- Stops a drill's quill at the top of each return. Pulled forward by hand, it lets the quill rise further, so that a rod knocks out the tool.
- Datum: the quill's axis, distances measured forward.
- Quill: 46 mm in radius, with a notch for this part. The rubber pad in it, which meets the part from below, lies at 33 to 42.5 mm.
- Head: a horizontal 24 mm bore whose inner mouth is at 49 mm.
- Front panel: 103.5 to 105 mm, with a 9 mm hole.
- Spring: 11.4 mm inside, 13 outside; it pushes from the panel toward the quill.
- Knob: M8, 14 mm deep, resting on the panel.
- Load: 200 N on a feed handle, 211 mm out, lift the quill with 200 × 211 / 18.75 = 2.3 kN.
- Oily surroundings; 300 a year.

Three diameters on one axis do the whole job, so this is a plain turned part in C45, blackened.

The thick end is 23.95 mm and slides in the 24 mm bore. It reaches in to 33 mm from the quill's axis and so covers the whole pad. At 2.3 kN, acting 11.3 mm from the bore's mouth, it bends with 2,300 × 11.3 / 1,350 = 19 MPa. Some 27 mm of it are guided in the bore.

An 11 mm step carries the spring, which rests on the shoulder of the thick end. The step also limits the pull: it cannot pass the panel's 9 mm hole and meets the panel after 14 mm. The inner end is then 47 mm from the axis, 1 mm clear of the quill.

The 8 mm stem goes through the panel and ends in 12 mm of M8 thread for the knob. The knob rests on the panel and sets how far the plunger goes in.

The part in FreeCAD (millimetres):

```python
"""Ejector plunger. Meets the quill's stop pad at the top; pulled out against its spring, it lets the quill rise until the rod knocks the tool out.
z = 0 is the front face of the panel, 105 mm from the quill's axis; z points forward."""

import FreeCAD as App
import Part
from FreeCAD import Vector

RUN = 0.05
SHEET = 1.52
KNOB_THREAD = 8
ROD_END = 12
EJECT_D = 24
EJECT_PULL = 14
EJECT_NECK = 29
EJECT_REACH = 72


def spun(points):
    """Revolves a section of (radius, z) corners about the z axis."""
    corners = [Vector(r, 0, z) for r, z in points]
    section = Part.Face(Part.makePolygon(corners + corners[:1]))
    return section.revolve(Vector(0, 0, 0), Vector(0, 0, 1), 360)


def turned(z0, steps, edge=0.5):
    """A stepped round from z0: each step is a diameter and the z at which it ends. Both ends are chamfered."""
    points, z = [], z0
    for d, end in steps:
        points += [(d / 2, z), (d / 2, end)]
        z = end
    first, last = points[0][0], points[-1][0]
    return spun([(0, z0), (first - edge, z0), (first, z0 + edge), *points[1:-1], (last, z - edge), (last - edge, z), (0, z)])


result = turned(-EJECT_REACH, [(EJECT_D - RUN, -EJECT_NECK), (11, -SHEET - EJECT_PULL), (KNOB_THREAD, ROD_END)])
Part.show(result)
```
